In the head of a delivery robot seven microphones sit on a flat round board, 76 mm across, and hear through 2 mm holes in the plastic cap above; each needs its own sealed path, so that sound from the speakers inside the head doesn't leak in. One microphone is in the middle and six are evenly spaced on a circle of 33 mm radius. The cap's inner face is slightly hollow, with a radius of about 1.9 m, the board weighs some 15 g and nothing else holds it up, and we need 2,000 a year.

Soft foam can seal a flat board against a hollow face. Over the board's 38 mm radius the cap curves by 38² / (2 × 1,900) = 0.4 mm, which a 2 mm sheet takes up.

One disc serves all seven microphones, so the seals can't be left out or misplaced one by one. Its holes are 4 mm, twice the size of those in the cap, so that a small error in placing it doesn't cover a port. Foam between the holes keeps the paths apart.

The disc is 78 mm across, 1 mm beyond the board all round, which leaves 4 mm of foam outside the outer holes. With adhesive on both faces it also carries the 15 g board, and no screws have to come through the cap. A steel-rule die cuts outline and holes together.

The part in CadQuery (millimetres):

```python
"""Microphone gasket."""

import math
import cadquery as cq

MIC_R = 33
MIC_BOARD_D = 76
MIC_GASKET_T = 2


def round_body(radius, angle):
    return (radius * math.sin(math.radians(angle)), -radius * math.cos(math.radians(angle)))


MICROPHONES = [(0, 0), *[round_body(MIC_R, a) for a in range(0, 360, 60)]]


result = (
    cq.Workplane("XY")
    .circle(MIC_BOARD_D / 2 + 1)
    .pushPoints(MICROPHONES)
    .circle(4 / 2)
    .extrude(MIC_GASKET_T)
)
```
